In an electric strut for subsea use, a rod joins the travelling ball nut to the eye outside and slides through the seal.

Distances run forward from the ball nut's shoulder.
- Ball nut: M18 × 1 nose, 6 mm long.
- The 12 mm screw reaches 122 mm in with the strut shut, and 2 mm more if the end buffer is flattened.
- Guide ring: 22 mm bore, 7.8 mm long, in a cylinder of 25 mm bore. A buffer ring, 18 × 24 mm, rides 12 mm ahead of the shoulder.
- Bush, seal and wiper for a 16 mm rod. With the strut shut, the housing ends at 147 mm.
- Eye: M10 stud 13 mm long, its shoulder at 157 mm.
- Pull: 7.5 kN working, 10.6 kN in a snag.
- Both threaded joints must be tightened with tools; 40 a year.

The screw has to pass inside the rod, so the rod is bored 12.5 mm to a depth of 124 mm, just enough for a flattened buffer. That leaves a 1.7 mm wall and 77 mm² of metal: 10.6 kN gives 137 MPa, against 500 MPa proof for cold-drawn 316. The bore stops well behind the M10 thread, so solid metal closes the rod against the sea.

The head is 24 mm in diameter, to clear the cylinder. Its rear 8 mm is cut down to 21.95 mm for the guide ring, and its front face carries the buffer. Inside is the M18 thread.

Two flats, 14 mm across and 5 mm long, at the tip hold the rod while nut and eye are tightened. They begin at 152 mm, and the ramps behind them at 149.2 mm, ahead of the housing even when shut, so they never reach the wiper. A taper at the tip leads the rod into the seal, but flats with square ends would leave sharp steps 1 mm high behind it, which can cut the lip as the seal is slipped on. So each flat runs out to the shank in a ramp 2.8 mm long, at the taper's own 19°. The edges of flats and ramps are rounded to 0.3 mm and polished, and seal and wiper then go on without a sleeve. The rod is turned, the flats and ramps milled, the shank ground for the lip, and the edges polished last.

The model, in build123d:

```python
"""Shoulder rod."""

from build123d import *

LEAD = 0.5  # lead-in chamfer of bores, pins and spigots
RUN = 0.05  # running play, off the shaft
PITCH = {2.5: 0.45, 3: 0.5, 4: 0.7, 5: 0.8, 6: 1, 8: 1.25, 10: 1.5}  # ISO coarse threads
PLATE_FRONT = 56
BUFFER = (18, 24, 2)
SCREW_END = 208
NUT_D = 24
NUT_THREAD = 18
NUT_DEEP = 7.5
NUT_L, ROD_L = {"slew": 28, "shoulder": 28, "elbow": 34}, {"slew": 156, "shoulder": 157, "elbow": 142.7}  # lengths of ball nut and rod in each of three struts
ROD_D, ROD_HEAD, ROD_BORE, ROD_FLATS, RING_D, RING_L = 16, 12, 12.5, (14, 5), 22, 8
FLAT_RAMP = (1.4, 4)  # outward and back from a flat's end, at the slope of the tip's taper; the cut runs on past the shank's surface
EYE_THREAD = 10
EYE_STUD = 13
NUT_HOME = PLATE_FRONT + BUFFER[2]
WAYS = {"+X": (1, 0, 0), "-X": (-1, 0, 0), "+Y": (0, 1, 0), "-Y": (0, -1, 0), "+Z": (0, 0, 1), "-Z": (0, 0, -1)}


def on(way, level, *points):
    """Places on a face that looks that way; the points give the other two coordinates, in the order x, y, z."""
    k = "XYZ".index(way[1])
    return [Location(Plane((*p[:k], level, *p[k:]), x_dir=(0, 1, 0) if k == 0 else (1, 0, 0), z_dir=WAYS[way])) for p in points or [(0, 0)]]


def polygon(points, mode=Mode.ADD):
    area = sum(a[0] * b[1] - b[0] * a[1] for a, b in zip(points, [*points[1:], points[0]]))
    return Polygon(*(points if area > 0 else points[::-1]), align=None, mode=mode)


def profile(*corners):
    """Half the section of a round piece, as (diameter, z); a third number chamfers that corner."""
    spots, points = [Vector(c[0] / 2, c[1]) for c in corners], []
    for k, corner in enumerate(corners):
        neighbours = (spots[k - 1], spots[(k + 1) % len(spots)])
        points += [spots[k] + (n - spots[k]).normalized() * corner[2] for n in neighbours] if len(corner) > 2 else [spots[k]]
    with BuildSketch(Plane.XZ) as half:
        polygon([(p.X, p.Y) for p in points])
    return half.sketch


def sink(*corners):
    """Cuts a round hole of that section down from each current place."""
    add(Solid.revolve(profile((0, 0), *corners, (0, corners[-1][1])).face(), 360, Axis.Z), mode=Mode.SUBTRACT)


def tapped(d, depth):
    """A blind thread, drilled two pitches deeper."""
    core = d - PITCH[d]
    sink((d, 0), (d, -depth), (core, -depth), (core, -depth - 2 * PITCH[d]))


name = "shoulder"

length, deep, d, relief = ROD_L[name], SCREW_END - NUT_HOME - NUT_L[name] + BUFFER[2], ROD_D - RUN, NUT_DEEP + 1.5
with BuildPart() as rod:
    revolve(profile((0, deep), (ROD_BORE, deep), (ROD_BORE, relief), (NUT_THREAD - 1, relief), (NUT_THREAD - 1, NUT_DEEP), (NUT_THREAD, NUT_DEEP), (NUT_THREAD, 0),
                    (RING_D - RUN, 0, LEAD), (RING_D - RUN, RING_L), (NUT_D, RING_L), (NUT_D, ROD_HEAD, LEAD), (d, ROD_HEAD), (d, length - 2), (d - 1.4, length), (0, length)), Axis.Z)
    across, foot = ROD_FLATS[0] / 2, length - ROD_FLATS[1]
    with BuildSketch(Plane.YZ):  # the ramps lead the seal's lip from the flats to the shank; edges rounded to 0.3 and polished
        for s in (-1, 1):
            polygon([(s * across, length), (s * across, foot), (s * (across + FLAT_RAMP[0]), foot - FLAT_RAMP[1]), (s * (across + FLAT_RAMP[0]), length)])
    extrude(amount=ROD_D, both=True, mode=Mode.SUBTRACT)
    with Locations(*on("+Z", length)):
        tapped(EYE_THREAD, EYE_STUD + 1)

result = rod.part
```
